The robot's shoulder has a large slanted cover over its motors. The room inside is purged with air, up to 5 kPa over the booth, and solvent vapour must stay out each time the cover has been off and on. Design the gasket; 120 a year.

On the joint face, take x from the middle and v up the slope from the lower edge; all is symmetrical in x. The opening's corners are at (242, 66), (242, 380) and (73, 610), rounded 60, 120 and 70. The rim's outer edge passes about (218, 0) and (269, 126). Its upper corners would meet at (273, 426) and (104, 643), but are so well rounded that the edge passes (263, 413). As the joint is slanted, the cover's edge, 2 mm above it, runs only from v 3 to v 641. Twelve M8 screws stand at x ±72 and ±195, v 38; ±254, v 170 and 290; ±212, v 455; ±122, v 578. Steel spacers round them, 15 across and 2 thick, set the gap.

Joint faces this long are never quite flat, so the gasket has to be soft: closed-cell fluororubber sponge. It stands the hydrocarbons in paint, such as xylene, but swells in ketones and esters, such as MEK and butyl acetate. Don't wipe the joint with these. Look at the gasket's outer edge whenever the cover is off, and change a gasket that has swollen or gone soft. The sheet is 3 mm and the spacers stop the cover at 2. It is squeezed by a third everywhere, however hard the screws are pulled.

A flatbed knife cutter needs no die, which suits one gasket of this shape per robot. A laser must not be used: fluororubber gives off poisonous hydrogen fluoride when it burns. The inner edge follows the opening exactly. The outer edge has to stay 2 to 3 mm inside the cover's edge, so the squeezed sponge doesn't bulge out where paint would catch. An outline from v 2 to v 642, with its corners at (270, 426) rounded 170, would stand about 1 mm past the cover's lower edge, and 0.6 mm past it at the top and the upper corners. So the gasket runs from v 5.5 to v 639, with those corners rounded 220, and lies 2 to 3 mm inside all round.

The twelve holes are 14.5 across, 0.5 less than the spacers. These then sit captive in the sponge, and gasket and spacers go on as one piece on the slanted face. At the side screws about 5 mm of sponge remains between hole and opening, so the seal is unbroken inside the screws.

The part in CadQuery (millimetres):

```python
"""Shoulder gasket."""

import math
import cadquery as cq

GASKET = 3  # sponge sheet
SPACERS = {6: (6.4, 12), 8: (8.4, 15)}  # by screw: bore, outside; they sit captive in the gaskets' holes, which are 0.5 smaller
COVER_SIDE_SCREWS = [(254, 170), (254, 290), (212, 455), (122, 578)]  # across, up the seam
COVER_LOW_SCREWS = [(72, 38), (195, 38)]
SEAM_OPENING = [(242, 66, 60), (242, 380, 120), (73, 610, 70)]
SEAM_GASKET = [(216.5, 5.5, 4), (266, 120, 20), (270, 426, 220), (103, 639, 100)]  # 2 to 3 inside the cover's edge


def left_and_right(points):
    return [*points, *((-x, y, *rest) for x, y, *rest in reversed(points))]


def outline(*corners):
    """A closed wire through corners (x, y, corner radius)."""
    points = [cq.Vector(x, y) for x, y, _ in corners]
    path = cq.Workplane("XY")
    for k, (p, (_, _, radius)) in enumerate(zip(points, corners)):
        back, on = (points[k - 1] - p).normalized(), (points[(k + 1) % len(points)] - p).normalized()
        half = back.getAngle(on) / 2
        start = p + back * (radius / math.tan(half))
        middle = p + (back + on).normalized() * (radius * (1 / math.sin(half) - 1))
        end = p + on * (radius / math.tan(half))
        path = path.lineTo(start.x, start.y) if k else path.moveTo(start.x, start.y)
        path = path.threePointArc((middle.x, middle.y), (end.x, end.y))
    return path.close()


SEAM_BOLTS = left_and_right(COVER_LOW_SCREWS) + left_and_right(COVER_SIDE_SCREWS)


def gasket(outside, opening, bolts, size):
    holes = cq.Workplane("XY").pushPoints(bolts).circle((SPACERS[size][1] - 0.5) / 2).extrude(GASKET)
    return outside.extrude(GASKET).cut(opening.extrude(GASKET)).cut(holes)


def make_shoulder_gasket():
    return gasket(outline(*left_and_right(SEAM_GASKET)), outline(*left_and_right(SEAM_OPENING)), SEAM_BOLTS, 8)


result = make_shoulder_gasket()
```
